The top beam ties the two main posts of a milking station's casing and carries the stall's overhead frame; 200 are needed a year, for a barn with ammonia and daily washing. Measured from mid-length, the front wall plane and the floor, the posts' inner faces stand at ±1,260 mm, the posts are 80 mm deep and end at 2,040 mm, and moving lift parts pass 119 mm behind the plane. On the front, M8 bolts at 1,930 mm height hold frame plates at ±405 and ±495 mm and gate cylinder brackets at ±645 and ±735 mm, M6 screws at 1,990 mm hold roof sheets at ±300, ±593 and ±1,193 mm, all are driven from the front only, and locked gates can pull each frame plate forward with 1,545 N. Through a pin 65 mm before the plane and 1,824 mm high, they can also pull each bracket forward with 650 N and toward the nearer post with 1,920 N.

The beam spans 2,520 mm and is pulled forward at four places, 810 and 570 mm from its ends. The brackets' pull toward the posts acts 95 mm before the beam's middle and bends it the same way. Taken as simply supported, it sees 1,545 N × 0.81 m + 650 N × 0.57 m + 1,920 N × 0.095 m = 1,804 N m.

I use 304 box section, 60 mm deep and 100 mm high with a 4 mm wall, sawn square to length and drilled. With the corner radii and one bolt hole taken off, the section modulus is about 21,000 mm³, so the stress is about 86 MPa. The pull toward the posts also acts 136 mm below the beam's middle, and its 261 N m of upright bending add about 9 MPa. The sum of 95 MPa is less than half of the 210 MPa at which 304 yields. The closed section also takes the twist from bolts that sit below its middle.

The height follows from the two screw rows. They are 60 mm apart, and 100 mm leaves 20 mm from each row to an edge.

Nobody can reach a nut inside the box. The front wall therefore has eight 11 mm holes for M8 rivet nuts and six 9 mm holes for M6 ones. The back wall stays whole.

The model, in CadQuery:

```python
"""Top beam. The origin is its centre: at mid-length, 30 behind the front wall plane and 1960 above the floor. Y runs to the back, Z up."""

import cadquery as cq

RIVET_NUT = {5: (7, 16), 6: (9, 18), 8: (11, 20), 10: (13, 22)}  # hole, length: long sizes for walls of 3 to 5; the outer half collapses
HOOP_X, HOOP_Z = 1300, 1930  # half the stall's length; centre line of the overhead tubes
POST = 80
CASING_X, BAY_X = HOOP_X + POST / 2, HOOP_X - POST / 2
WALL_BEAM, TOP_BEAM, BEAM_WALL = 60, 100, 4
TOP_BEAM_Z = 1960
ROOF_SHEETS = 3
ROOF_PITCH, ROOF_SCREW_SPAN, ROOF_SCREW_Z = 2 * CASING_X / ROOF_SHEETS, 600, (1990, 1940)
CROSS_X = 450
CROSS_BOLT_SPAN = 90
ANCHOR_BOLT_SPAN = 90
END_ANCHOR = (690, 735)
BOTH = (-1, 1)


def hollow_bar(length, width, height, wall):
    outer = cq.Workplane("YZ").rect(width, height).extrude(length / 2, both=True).edges("|X").fillet(2 * wall)
    inner = (
        cq.Workplane("YZ")
        .rect(width - 2 * wall, height - 2 * wall)
        .extrude(length / 2, both=True)
        .edges("|X")
        .fillet(wall)
    )
    return outer.cut(inner)


def front_holes(d, spots):
    return cq.Workplane("XZ").pushPoints(spots).circle(d / 2).extrude(WALL_BEAM / 2)


def row(count, pitch, middle=0):
    return [middle + pitch * (k - (count - 1) / 2) for k in range(count)]


def grid(us, vs):
    return [(u, v) for u in us for v in vs]


def make_top_beam():
    return (
        hollow_bar(2 * BAY_X, WALL_BEAM, TOP_BEAM, BEAM_WALL)
        .cut(front_holes(RIVET_NUT[8][0], grid([s * x for s in BOTH for x in TOP_BOLT_X], [HOOP_Z - TOP_BEAM_Z])))
        .cut(front_holes(RIVET_NUT[6][0], grid(ROOF_SCREW_X, [ROOF_SCREW_Z[0] - TOP_BEAM_Z])))
    )


TOP_BOLT_X = row(2, CROSS_BOLT_SPAN, CROSS_X) + row(2, ANCHOR_BOLT_SPAN, END_ANCHOR[0])
ROOF_SCREW_X = [x for middle in row(ROOF_SHEETS, ROOF_PITCH) for x in row(2, ROOF_SCREW_SPAN, middle)]

result = make_top_beam()
```
